Terminal that connects an insulated wire to a circuit board when the wire is pushed into it sideways, without stripping. Datum: the base of the wire-gripping end, on its centre line; u toward the incoming wire, v across.

- Wire: solid copper 0.40 to 0.64 mm, insulation up to 1.5 mm. It comes to rest at u 3.2.
- Next terminal: 3 mm away along v.
- Plastic holder: pocket from u 0, where it is 2.41 x 0.43 mm, to its open end at u 5.3, where it is 2.50 x 0.52 mm. Behind it, a hole 0.98 x 0.38 mm at v 0.7, u -1.2 to 0, must keep the terminal in place.
- Board: 1.6 mm thick, centred at u -4.8, with a plated 0.9 mm hole at v 0.7. The joint must be made cold.
- Load: about 25 N from the wire; 1.5 A.
- Each jack uses eight, so 4,000,000 a year.

At four million a year the terminal should be a flat blank with no bends. It is stamped from 0.4 mm phosphor bronze, which is springy and, with about 15% of copper's conductivity, conducts well enough for 1.5 A, and then tinned.

The fork's slot is 0.33 mm wide, 0.07 mm under the thinnest copper. A V-shaped mouth, 1.3 mm wide at the tip, leads the wire in, and the slot's edges cut the insulation. The prongs are about 1 mm wide at the root, and the wire rests 2 mm beyond it, so they can spring apart. Each springs only about 0.02 mm at the wire before it sets. A 0.5 mm wire pushes it up to 0.085 mm and even a 0.40 mm wire up to 0.035 mm, so all but the thinnest wires will set the prongs, and the thinnest may too. A thinner wire must not follow a thicker one. The fork is 2.4 mm wide and leaves 0.6 mm to its neighbour.

The stem sits 0.7 mm off centre, to meet the holes. It is 1 mm wide, 0.02 mm over the holder's hole, and a 0.1 mm tang bites in.

The board end is a slit eye, nearly 1 mm wide. It squeezes together in the 0.9 mm hole and grips without solder.

CAD program (FreeCAD, mm):

```python
"""IDC."""

import math

import FreeCAD as App
import Part
from FreeCAD import Vector

BOARD_X = 12.2
BOARD_T = 1.6
TANG = 0.1
IDC_T, IDC_W, IDC_L, IDC_SLOT, IDC_BASE, STEM_W, SHANK_W = 0.4, 2.4, 5.1, 0.33, 1.2, 1, 0.7
IDC_X = 17.8
STEM_OFFSET = (IDC_W - STEM_W) / 2


def outline(points, z):
    """A face through corners (u, v), or (u, v, radius) where they are round."""
    corners = [Vector(p[0], p[1], z) for p in points]
    bends = []
    for i, corner in enumerate(corners):
        if len(points[i]) == 3:
            radius = points[i][2]
            back = (corners[i - 1] - corner).normalize()
            ahead = (corners[(i + 1) % len(corners)] - corner).normalize()
            half = back.getAngle(ahead) / 2
            reach = radius / math.tan(half)
            middle = corner + (back + ahead).normalize() * (radius / math.sin(half) - radius)
            bends.append([corner + back * reach, middle, corner + ahead * reach])
        else:
            bends.append([corner])
    edges = []
    for last, bend in zip(bends[-1:] + bends[:-1], bends):
        edges.append(Part.LineSegment(last[-1], bend[0]).toShape())
        if len(bend) == 3:
            edges.append(Part.Arc(*bend).toShape())
    return Part.Face(Part.Wire(edges))


def mirrored(half, about=0):
    """An outline from its upper half, whose heights count from a middle line."""
    return [(u, about + v, *r) for u, v, *r in half] + [(u, about - v, *r) for u, v, *r in reversed(half)]


EYE_X = BOARD_X + BOARD_T / 2 - IDC_X
EYE = [(EYE_X + u, STEM_OFFSET + v, r) for u, v, r in mirrored([(-0.9, 0.1, 0.09), (0, 0.17, 2), (0.9, 0.1, 0.09)])]


def idc_outline():
    """From the slot's root round one prong, the stem and the other prong."""
    w, slot, stem, shank = IDC_W / 2, IDC_SLOT / 2, STEM_W / 2, SHANK_W / 2
    prong = [(IDC_BASE, slot, 0.15), (IDC_L - 0.8, slot, 0.5), (IDC_L, w - 0.55), (IDC_L, w - 0.3), (IDC_BASE + 0.5, w)]
    pin = [(-1.4, stem), (-2, shank), (EYE_X + 1.3, shank + 0.05), (EYE_X, stem + 0.01, 2), (EYE_X - 1.4, 0.22)]
    root = [(-1, -stem), (-0.5, -stem - TANG), (-0.5, -stem), (0, -stem)]
    stem = [(u, STEM_OFFSET + v, *r) for u, v, *r in mirrored(pin) + root]
    return prong + stem + [(0, -w, 0.2)] + [(u, -v, *r) for u, v, *r in reversed(prong)]


# a fork with tapered prongs for 22 to 26 AWG; its stem has a tang that bites into the plastic holder, and a springy eye that is pressed into the board
eye = outline(EYE, -IDC_T).extrude(Vector(0, 0, 2 * IDC_T))
idc = outline(idc_outline(), -IDC_T / 2).extrude(Vector(0, 0, IDC_T)).cut(eye)

result = idc
Part.show(result)
```
